A servo measures its output angle with a potentiometer directly below the output shaft. This part joins the two. Any slack between them would show up as steering error.

Heights are in mm from the top of the potentiometer's bushing:

- its shaft is 2.0 across, with a flat 0.7 from the axis, and ends at 2.4;
- the output shaft's lower end is a knurled stub, 2.08 across, from 2.7 to 4.7, where a wider shoulder begins;
- the part is fitted to the stub first, then lowered through a 4.0 hole and pushed over the flat;
- it turns in a fixed hole 4.4 across.

The only load is the potentiometer's friction, over 190° of travel. The two shafts may be slightly out of line. Each servo has one, so 200,000 a year.

No slack means an interference fit at both ends, and that needs a material that springs. I use acetal, moulded as a sleeve 3.7 mm across and 4.4 mm long, which passes the 4.0 mm hole and fills the space up to the shoulder.

The upper bore is 2.0 mm, so the knurl's crests bite in by 0.04 mm a side. The lower bore copies the flatted shaft but is 0.05 mm smaller, both across the round and across the flat. Limits of -0.03/+0.035 mm on the bores keep both fits tight even at the bores' largest, on shafts of nominal size. Acetal relaxes with time, so the grip after long storage should be tested.

A small cone at the lower mouth helps it find the shaft out of sight. The wall is at least 0.8 mm between the lead-ins at its two mouths. I gate it opposite the flat, so along the lower bore the melt fronts meet where the wall is thickest and the weld line is least likely to split. Round the stub the wall is an even 0.8 mm and the fit is tighter, so the weld line is weakest there: check it for splits in the storage test.

The model, in CadQuery:

```python
"""Drive coupling. Takes the output shaft's knurled stub above, and is sprung over the potentiometer's flat below, with no play. z = 0 is its lower end, 0.3 above the top of the potentiometer's bushing."""

import math
import cadquery as cq

DRAFT = 0.5
LEAD_IN = 0.3
RUN = 0.2
BREAK = 0.1
STUB_L, COUPLING_D, COUPLING_L, DRIVE_GRIP = 2, 3.7, 4.4, 0.05  # the coupling is so tight on the potentiometer's shaft, and across its flat
POT_SHAFT_D = 2
POT_FLAT = 0.7


def drive_outline(grip=0.0):
    """The potentiometer's flatted shaft; grip makes it so much smaller across."""
    r = (POT_SHAFT_D - grip) / 2
    flat = POT_FLAT - grip / 2
    y = math.sqrt(r**2 - flat**2)
    return cq.Workplane("XY").moveTo(flat, y).threePointArc((-r, 0), (flat, -y)).close()


def half_section(points):
    """Radius and height of a turned shape, to be revolved about Z."""
    return cq.Workplane("XZ").polyline(points).close()


def socket(d, depth, lead=LEAD_IN):
    """A hole along +Z with a lead-in at its mouth."""
    return half_section(
        [(0, 0), (d / 2 + lead * 0.6, 0), (d / 2, lead), (d / 2, depth), (0, depth)]
    ).revolve(360, (0, 0), (0, 1))


def post(d, height, draft=DRAFT):
    """A drafted boss or core pin, d across at z = 0; a negative height hangs down."""
    return half_section(
        [(0, 0), (d / 2, 0), (d / 2 - abs(height) * math.tan(math.radians(draft)), height), (0, height)]
    ).revolve(360, (0, 0), (0, 1))


lead_in = half_section(
    [(0, 0), (POT_SHAFT_D / 2 + BREAK, 0), (POT_FLAT - 2 * DRIVE_GRIP, 2 * RUN), (0, 2 * RUN)]
).revolve(360, (0, 0), (0, 1))

coupling = (
    post(COUPLING_D, COUPLING_L)
    .cut(drive_outline(DRIVE_GRIP).extrude(COUPLING_L))
    .cut(
        socket(POT_SHAFT_D, STUB_L + RUN, 2 * RUN)
        .rotate((0, 0, 0), (1, 0, 0), 180)
        .translate((0, 0, COUPLING_L))
    )
    .cut(lead_in)
)

result = coupling
```
